This piece joins a carbon foot spring to the ankle of a prosthetic leg. All positions are from the centre of the ankle's spherical seat, x forward and z up.
- Above: a receiver with a seat of radius 26 and four M8 set screws, inclined 14°, that press on the flanks of a standard head at z = 32. The head is 18 square at z = 37. It must allow 7° of tilt each way.
- Behind: the spring's upright end, 44 wide and 9.5 thick. Its front face is at x = −11 and its top at z = 11. It has 9 mm holes at z = 2 and −17, reached from behind.
- The wearer's 1,226 N act 120 ahead of the centre, or 46 behind it.
- A sock is stretched over it, so it must stay within a circle of 46 round the axis. It gets wet.
- Make 1,000 a year.

Set screws and spring meet in one short piece, so I make it in one and save a joint. It is turned from stainless 420 bar, which resists the wet; the head's flanks and the lower end are then milled and the whole is toughened to 34 HRC, so the screws don't dent it.

Under the dome a disc 39 across and 5 thick leads into a flat tang, from x = −11 to 2 and down to z = −26. The spring lies flat against its back, with 1 mm free above. Two M8 threads run through the full 13 mm, so bolts go in from behind and need no nuts in front.

With the wearer on the forefoot, 1,226 N at 124.5 from the tang's middle make 153 Nm. Through the upper bolt hole that is about 200 MPa, well below this steel's yield.

The head's neck is 13.5 square with 3.5 root radii, and sees about 105 MPa with the notch effect.

The part in CadQuery (millimetres):

```python
"""Foot adapter."""

import math
import cadquery as cq

FAR = 300  # reach of cuts that go right through
EDGE = 0.5  # lead-in chamfers
DOME_R, DOME_BASE = 26, 17
PYRAMID_D, PYRAMID_SIDE, PYRAMID_FOOT, PYRAMID_TOP = 21, 18, 24, 37
FLANK, PYRAMID_ROOT = 14, 3.5  # undercut of the flanks and the radius at their root, which leaves a neck 13.5 square
TANG_BACK, TANG_FRONT, TANG_TOP, TANG_BOTTOM, TANG_ROOT, FOOT_BOLTS = -11, 2, 12, -26, 1, (2, -17)  # from the dome's centre


def lean(angle):
    return math.tan(math.radians(angle))


def on_dome(radius):
    """The point (radius, z) of the dome's profile."""
    return radius, math.sqrt(DOME_R**2 - radius**2)


FLANK_CUT = [
    (PYRAMID_SIDE / 2 - (PYRAMID_TOP - PYRAMID_FOOT) * lean(FLANK), PYRAMID_FOOT),
    (DOME_R, PYRAMID_FOOT),
    (DOME_R, PYRAMID_TOP),
    (PYRAMID_SIDE / 2, PYRAMID_TOP),
]
DOME_D = 2 * math.sqrt(DOME_R**2 - DOME_BASE**2)


def pyramid():
    """Dome and undercut pyramid, about the dome's centre. The wearer on the forefoot bends its neck with 105 MPa."""
    part = (
        cq.Workplane("XZ")
        .moveTo(0, DOME_BASE)
        .lineTo(DOME_D / 2, DOME_BASE)
        .threePointArc(on_dome((DOME_D + PYRAMID_D) / 4), on_dome(PYRAMID_D / 2))
        .lineTo(PYRAMID_D / 2, PYRAMID_TOP - 2 * EDGE)
        .lineTo(PYRAMID_D / 2 - 2 * EDGE, PYRAMID_TOP)
        .lineTo(0, PYRAMID_TOP)
        .close()
        .revolve(360, (0, 0), (0, 1))
    )
    flank = (
        cq.Workplane("XZ")
        .polyline(FLANK_CUT)
        .close()
        .extrude(DOME_R, both=True)
        .edges("<X")
        .fillet(PYRAMID_ROOT)
    )
    for k in range(4):
        part = part.cut(flank.rotate((0, 0, 0), (0, 0, 1), 90 * k))
    return part


part = (
    cq.Workplane("XY", origin=(0, 0, TANG_BOTTOM))
    .circle(DOME_D / 2)
    .extrude(DOME_BASE - TANG_BOTTOM)
    .faces("<Z")
    .edges()
    .chamfer(EDGE)
    .union(pyramid())
)

for x0, x1 in ((-FAR, TANG_BACK), (TANG_FRONT, FAR)):
    pocket = (
        cq.Workplane("XY")
        .box(x1 - x0, 2 * FAR, TANG_TOP + FAR, centered=(False, True, False))
        .edges("|Y")
        .fillet(TANG_ROOT)
        .translate((x0, 0, -FAR))
    )
    part = part.cut(pocket)

bolts = (
    cq.Workplane("YZ", origin=(TANG_BACK, 0, 0))
    .pushPoints([(0, z) for z in FOOT_BOLTS])
    .circle(8 / 2)
    .extrude(TANG_FRONT - TANG_BACK)
)

result = part.cut(bolts)
```
